An actuator that stands on a roof needs a clear window in its plastic cover, through which a 56 mm long position pointer can be read from above. Depths count from the cover's outer face: a recess 68.5 mm across ends in a ledge at 4.5 mm, and inside it a hole, tapering from 62.2 to 62.0 mm, runs through a collar that ends at 11 mm, with free space for 30 mm below. A 64 x 2 mm O-ring lies on the ledge and has to be held at 1.5 mm high against water jets (IP66) from -20 to 50 °C; the window goes in from outside, should leave no rim where water collects, and is needed 3,000 times a year.

The window has to be clear, keep the O-ring pressed and go in by hand from one side. Polycarbonate is transparent and tough enough for snap hooks, so one injection moulding serves as both pane and fastener. On a roof it has to be a UV-stabilised grade, because sunlight turns plain polycarbonate yellow and brittle.

The pane is 68 mm across and 3 mm thick. In the 4.5 mm recess it lies flush with the cover and leaves 1.5 mm for the O-ring, a squeeze of 25%.

A skirt under the pane passes through the hole and hooks below the collar at 11 mm. It leaves a clear view 58 mm across, enough for the whole 56 mm pointer. Twelve slots part the skirt into separate hooks, because a closed ring could not bend inward. Each hook gives about 0.5 mm on its way through, helped by a sloping tip, and then rests with a flat shoulder under the collar. The O-ring's push keeps that shoulder seated.

As the hooks bend inward, the outside of their roots is stretched, and in a sharp corner polycarbonate can crack there. A radius of 0.5 mm therefore leads from the outside of the skirt into the pane. It ends 1 mm above the ledge and stays clear of the O-ring.

The shoulders face the pane, so mould slides form them.

The part in build123d (millimetres):

```python
"""Window. Lies flush in the cover; its hooks keep the O-ring squeezed."""

from build123d import *

DRAFT = 1
WINDOW_D = 68
WINDOW_T = 3
WINDOW_HOLE = 62
WINDOW_COLLAR = 11
WINDOW_HOOK_R = WINDOW_HOLE / 2 - 0.15


def revolved(points, axis=Axis.Z):
    with BuildPart() as part:
        with BuildSketch(Plane.XZ):
            Polygon(*points, align=None)
        revolve(axis=axis)
    return part.part


def ring(bore, outside, z0, z1):
    return revolved([(bore / 2, z0), (outside / 2, z0), (outside / 2, z1), (bore / 2, z1)])


def prism(outline, z0, z1, draft=0):
    with BuildPart() as part:
        with BuildSketch(Plane.XY.offset(z0)):
            add(outline)
        extrude(amount=z1 - z0, taper=draft)
    return part.part


def oblong(width, length, radius=0):
    with BuildSketch() as outline:
        Rectangle(width, length)
        if radius:
            fillet(outline.vertices(), radius)
    return outline.sketch


r, hook = WINDOW_HOOK_R, -WINDOW_COLLAR
with BuildPart() as window:
    add(revolved([(r - 1.8, -WINDOW_T), (r - 1.5, hook - 3), (r - 0.4, hook - 3), (r + 0.7, hook - 0.6), (r + 0.7, hook), (r, hook), (r, -WINDOW_T)]))
    add(ring(0, WINDOW_D, -WINDOW_T, 0))
    # Round the outside of the skirt's root, which stretches as the hooks bend inward
    fillet([e for e in window.edges().filter_by(GeomType.CIRCLE) if abs(e.radius - r) < 0.1 and e.arc_center.Z > hook + 1], 0.5)
    with PolarLocations(r, 12):  # slots part the skirt into snap hooks
        add(prism(oblong(8, 3), hook - 3, -WINDOW_T, DRAFT), mode=Mode.SUBTRACT)

result = window.part
```
